A control box 110 mm wide and 156 mm high hangs on a therapy stand's column, and this part goes between them. With the box's centre as datum, the column's face is 80 mm wide and has slots at 20 mm either side, where two M5 screws hold the box; sliding bars pass flush with that face from 41.5 to 57.5 mm out and must not touch the box. Air vents in the box's back and the heads of its closing screws lie about 45 mm out and must stay clear. An M4 earth screw passes to the column at 20 mm left and 64 mm down, and needs bare metal; 200 a year.

The box is wider than the column, so it would lie against the bars that slide past. It has to stand off. A flat plate 10 mm thick does this, and the same gap lets air reach the vents and gives a screwdriver room behind the box when the bars are raised.

The plate is 70 mm wide, which stays 6.5 mm clear of the bars on each side and leaves vents and closing screws open. At 144 mm it backs most of the box's height, so the box can't rock on its two screws.

It is cut by laser from 5052 sheet, with two 5.5 mm holes on the column's slots and a 4.5 mm hole for the earth screw. I leave it bare. Paint or anodising would insulate the face that the earth terminal is clamped to.

The part in FreeCAD (millimetres):

```python
"""Box bracket."""

import FreeCAD as App
import Part
from FreeCAD import Vector

CLEAR = {2: 2.4, 2.5: 2.9, 3: 3.4, 4: 4.5, 5: 5.5, 6: 6.6, 8: 9}
COLUMN_CORES = [-20, 20]
BRACKET_W, BRACKET_H, BRACKET_T = 70, 144, 10
EARTH_AT = (COLUMN_CORES[0], -64)
CORNER_R = 5

bracket = Part.makeBox(BRACKET_W, BRACKET_H, BRACKET_T, Vector(-BRACKET_W / 2, -BRACKET_H / 2, 0))
corners = [e for e in bracket.Edges if abs(e.Vertexes[0].Z - e.Vertexes[-1].Z) > BRACKET_T / 2]
bracket = bracket.makeFillet(CORNER_R, corners)

holes = [Part.makeCylinder(CLEAR[5] / 2, BRACKET_T + 2, Vector(x, 0, -1)) for x in COLUMN_CORES]
holes.append(Part.makeCylinder(CLEAR[4] / 2, BRACKET_T + 2, Vector(*EARTH_AT, -1)))
bracket = bracket.cut(holes)

result = bracket
Part.show(result)
```
